- Swings a drive tray's front handle open once its latch is released, and takes up the hinge's play while it is shut.
- Datum (mm): the hinge pin's axis; x towards the handle's free end, y back, z up from the handle's mid-height.
- Pin: 2.5 diameter.
- Seat in the plastic hinge post: z 4.0 to 9.6, back wall at y 2.2.
- Fixed side: a plastic face, facing forward, from y −2.13 at x 4 to y −1.96 at x 14 (1° of draft).
- Moving side: the back of the handle's steel face, at y −5.4 when shut. It swings forward by 53°.
- A plastic ledge lies over the handle side's path: nothing above z 8.1 beyond x 3.
- Torque: at least 85 N·mm shut, so that the handle lifts with about 0.9 N at 94 mm, and still positive at 53°.
- Dry indoor air; 200,000 a year.

Torque about a pin, in a seat 5.6 mm high, calls for a torsion spring wound round that pin. Music wire of 0.9 mm is coiled, stress relieved and blackened.

With the handle shut, the coil has a mean diameter of 4.6 mm and about 4.7 turns. It stands 5.4 mm high against the seat's back wall and clears the pin by 0.05 mm. Made to that wound shape, it would give no torque there. So it is coiled, and drawn, with its leg 59° further forward, at 4.55 turns and 4.77 mm mean diameter. Its two ends, 9.6 and 10.1 mm long, flex too, and count as (9.6 + 10.1) / (3π × 4.6) = 0.45 turn more. The estimate is then 207,000 × 0.9⁴ × (59 / 360) / (10.8 × 4.6 × 5.16) = 87 N·mm when shut, to be tested. That is only 2% above the need: if the test falls short, the leg is coiled a few degrees further forward. The 87 N·mm bends the wire to 32 × 87 / (π × 0.9³) = 1,220 MPa, against a tensile strength of about 2,000 MPa.

One end turns through a 1.5 mm knee into a 6 mm shin, which bears on the fixed face. The other leaves the top of the coil as a leg 9.6 mm long and presses on the handle's face. The top turn's wire reaches z 9.5, so the leg would strike the ledge. Two 45-degree bends take it down 1.6 mm, and its top then passes at z 7.9.

The model, in FreeCAD:

```python
"""Opening spring, drawn free, as it is coiled. Its shin bears on the fixed plastic face, its leg on the handle's face.

The origin is the coil's centre, which lies at (0, -0.55, 6.8) from the brief's datum when the handle is shut. NOTCH_BACK and WIND_Y count back from the front of the handle's face.
"""

import FreeCAD as App
import Part
from FreeCAD import Vector
from math import cos, radians, sin, tan

NOTCH_BACK = 8.6
LEVER_T = 1
WIRE = 0.9
WIND_R = 2.3
WIND_PITCH = 0.95
WINDS = 4
LEG_ANGLE, HEEL_L, KNEE_R, KNEE_ANGLE, SHIN_L = 13, 1.5, 1.5, 100, 6
CRANK_AT, CRANK, CRANK_ANGLE = 1.9, 1.6, 45  # the leg is cranked down, under the plastic ledge
SWING, PRELOAD = 53, 6  # from free to shut, the leg is wound back by their sum; the WIND sizes and LEG_ANGLE are for the shut handle
WIND_Y = NOTCH_BACK - WIND_R - WIRE / 2  # the coil lies against the back of its seat
WIND_ANGLE = 360 * WINDS + 270 - LEG_ANGLE
WIND_H = WIND_PITCH * WIND_ANGLE / 360
LEG_L = (WIND_Y - LEVER_T - (WIND_R + WIRE / 2) * cos(radians(LEG_ANGLE))) / sin(radians(LEG_ANGLE))
FREE_ANGLE = WIND_ANGLE - SWING - PRELOAD
FREE_R = WIND_R * WIND_ANGLE / FREE_ANGLE  # the same wire in fewer turns
FREE_LEG_ANGLE = LEG_ANGLE + SWING + PRELOAD
HEEL = Vector(FREE_R, -HEEL_L, -WIND_H / 2)
HEEL_BEND = HEEL + Vector(KNEE_R * (1 - cos(radians(KNEE_ANGLE / 2))), -KNEE_R * sin(radians(KNEE_ANGLE / 2)), 0)
KNEE = HEEL + Vector(KNEE_R * (1 - cos(radians(KNEE_ANGLE))), -KNEE_R * sin(radians(KNEE_ANGLE)), 0)
SHIN_TIP = KNEE + Vector(SHIN_L * sin(radians(KNEE_ANGLE)), -SHIN_L * cos(radians(KNEE_ANGLE)), 0)
COIL_START = Vector(FREE_R, 0, -WIND_H / 2)
LEG_PLACEMENT = App.Placement(Vector(0, 0, 0), App.Rotation(Vector(0, 0, 1), -FREE_LEG_ANGLE))
COIL_END, CRANK_TOP, CRANK_FOOT, LEG_TIP = [
    LEG_PLACEMENT.multVec(Vector(run, -FREE_R, WIND_H / 2 - drop))
    for run, drop in ((0, 0), (CRANK_AT, 0), (CRANK_AT + CRANK / tan(radians(CRANK_ANGLE)), CRANK), (LEG_L, CRANK))
]


def crank_bend(before, corner, after):
    """Start, middle and end of the arc that rounds a corner of the crank."""
    half = radians(CRANK_ANGLE / 2)
    back = (before - corner).normalize()
    ahead = (after - corner).normalize()
    inward = (back + ahead).normalize()
    return (
        corner + back * (KNEE_R * tan(half)),
        corner + inward * (KNEE_R * (1 / cos(half) - 1)),
        corner + ahead * (KNEE_R * tan(half)),
    )


coil = Part.makeHelix(360 * WIND_H / FREE_ANGLE, WIND_H, FREE_R)
coil.translate(Vector(0, 0, -WIND_H / 2))
top_bend = crank_bend(COIL_END, CRANK_TOP, CRANK_FOOT)
foot_bend = crank_bend(CRANK_TOP, CRANK_FOOT, LEG_TIP)
leg = [
    Part.LineSegment(COIL_END, top_bend[0]).toShape(),
    Part.Arc(*top_bend).toShape(),
    Part.LineSegment(top_bend[2], foot_bend[0]).toShape(),
    Part.Arc(*foot_bend).toShape(),
    Part.LineSegment(foot_bend[2], LEG_TIP).toShape(),
]
wire = Part.Wire([
    Part.LineSegment(SHIN_TIP, KNEE).toShape(),
    Part.Arc(KNEE, HEEL_BEND, HEEL).toShape(),
    Part.LineSegment(HEEL, COIL_START).toShape(),
    *coil.Edges,
    *leg,
])

profile = Part.Wire([Part.Circle(SHIN_TIP, KNEE - SHIN_TIP, WIRE / 2).toShape()])
spring = wire.makePipeShell([profile], True, False, 0)

result = spring
Part.show(result)
```
